Four of these hold an aluminium lift beam 34 mm above the steel floor plate of a warehouse robot, leaving a space for a belt and its pulleys; at 600 robots a year that makes 2,400. Each stands on a vertical M6 screw that passes up through the floor into the beam, with a steel cross member 11.5 mm from the screw's axis, and carries up to 1.7 kN in compression in a dry, dusty space.

A plain tube in compression does this job, and the length matters more than the strength: four unequal pillars would twist the beam that carries the screw's bearings. I turn them from 6061 bar, drilled and faced to 34 mm in a bar-fed lathe, which suits 2,400 a year.

The bore is 6.6 mm, the normal clearance for M6. The outside is 18 mm, which leaves 2.5 mm to the cross member. The ring has π/4 x (18² - 6.6²) = 220 mm² of section, so 1.7 kN presses with about 7.7 MPa. One outer edge has a 0.5 mm chamfer. That end meets the aluminium beam, where a face of π/4 x (17² - 6.6²) = 193 mm² spreads the screw's clamping force.

The part in FreeCAD (millimetres):

```python
"""Pillar."""

import FreeCAD as App
import Part
from FreeCAD import Vector

CLEAR = {3: 3.4, 4: 4.5, 5: 5.5, 6: 6.6, 8: 9}  # ISO 273, medium
LEAD_IN = 0.5
PILLAR_D = 18
PILLAR_L = 34

r = PILLAR_D / 2
pillar = Part.makeCylinder(r, PILLAR_L)
top_edges = [e for e in pillar.Edges if abs(e.CenterOfMass.z - PILLAR_L) < 1e-4]
pillar = pillar.makeChamfer(LEAD_IN, top_edges)
pillar = pillar.cut(Part.makeCylinder(CLEAR[6] / 2, PILLAR_L + 2, Vector(0, 0, -1)))

result = pillar
Part.show(result)
```
